Behind a kiosk door's window, something must hold the right and top edges of a 6 mm glass pane. Three identical pieces do it, two at the side and one at the top: 900 a year.

Datums are the rear face of the glass and the inner face of the door's rim, a steel tube with a 2 mm wall.

- The glass edge stops 3 mm short of the rim. The visible opening begins 15 mm from the rim.
- A rubber strip, 1 mm thick when squeezed, lies between glass and piece. No metal may touch the glass.
- At the side, a lock tube runs 13.5 mm behind the glass.
- The top edge is straight for 430 mm.
- A customer leaning on the window puts up to 100 N on each piece.
- It must come off to change the glass.

Rubber and lock tube leave 12.5 mm of depth, so a 12 mm square bar fits with 0.5 mm to spare. Standing against the rim, it covers 9 mm of the glass and stays 3 mm back from the visible opening.

I make it 400 mm long, which suits the 430 mm straight at the top; the same piece then serves the side. Three 4.5 mm holes, 160 mm apart, take M4 screws into rivet nuts in the rim, whose 2 mm wall is too thin for a good thread. At 100 N each screw carries about 33 N across its axis. The glass also pushes 7.5 mm out from the rim and tips the bar about its rear edge, 6 mm from the screws: 100 x 7.5 / 6 = 125 N, or about 42 N of pull on each. Both are small for M4, and undoing the screws takes the bar off when the glass is changed.

Aluminium 6063-T6 bar needs no coating indoors. It is only sawn and drilled. Bare, it fits either way round, but the rubber is stuck to one face before fitting, and that face must go to the glass.

The part in build123d (millimetres):

```python
"""Glass bead. Its length runs along y; z = 0 is the face on the rim, and the rear face of the glass lies at x = -7."""

from build123d import *

CUT = Mode.SUBTRACT
CLAMP_L = 400
BEAD, BEAD_SCREWS = 12, (-160, 0, 160)  # square bars screwed to the rim hold the right and top edges of the glass
CLEARANCE = {3: 3.4, 4: 4.5, 5: 5.5, 6: 6.6, 8: 9}


def block(x0, x1, y0, y1, z0, z1, r=0, mode=Mode.ADD):
    """A block between limits; r rounds its edges along z."""
    with BuildSketch(Plane.XY.offset(z0)) as outline:
        with Locations(((x0 + x1) / 2, (y0 + y1) / 2)):
            RectangleRounded(abs(x1 - x0), abs(y1 - y0), r) if r else Rectangle(abs(x1 - x0), abs(y1 - y0))
    extrude(outline.sketch, amount=z1 - z0, mode=mode)


def pad(w, h, z0, z1, r=0, at=(0, 0), mode=Mode.ADD):
    block(at[0] - w / 2, at[0] + w / 2, at[1] - h / 2, at[1] + h / 2, z0, z1, r, mode)


def discs(d, z0, z1, points=((0, 0),), mode=Mode.ADD):
    with Locations(*[(x, y, (z0 + z1) / 2) for x, y in points]):
        Cylinder(d / 2, abs(z1 - z0), mode=mode)


def holes(d, z0, z1, points=((0, 0),)):
    discs(d, z0, z1, points, CUT)


with BuildPart() as bead:
    pad(BEAD, CLAMP_L, 0, BEAD)
    holes(CLEARANCE[4], 0, BEAD, [(0, y) for y in BEAD_SCREWS])

result = bead.part
```
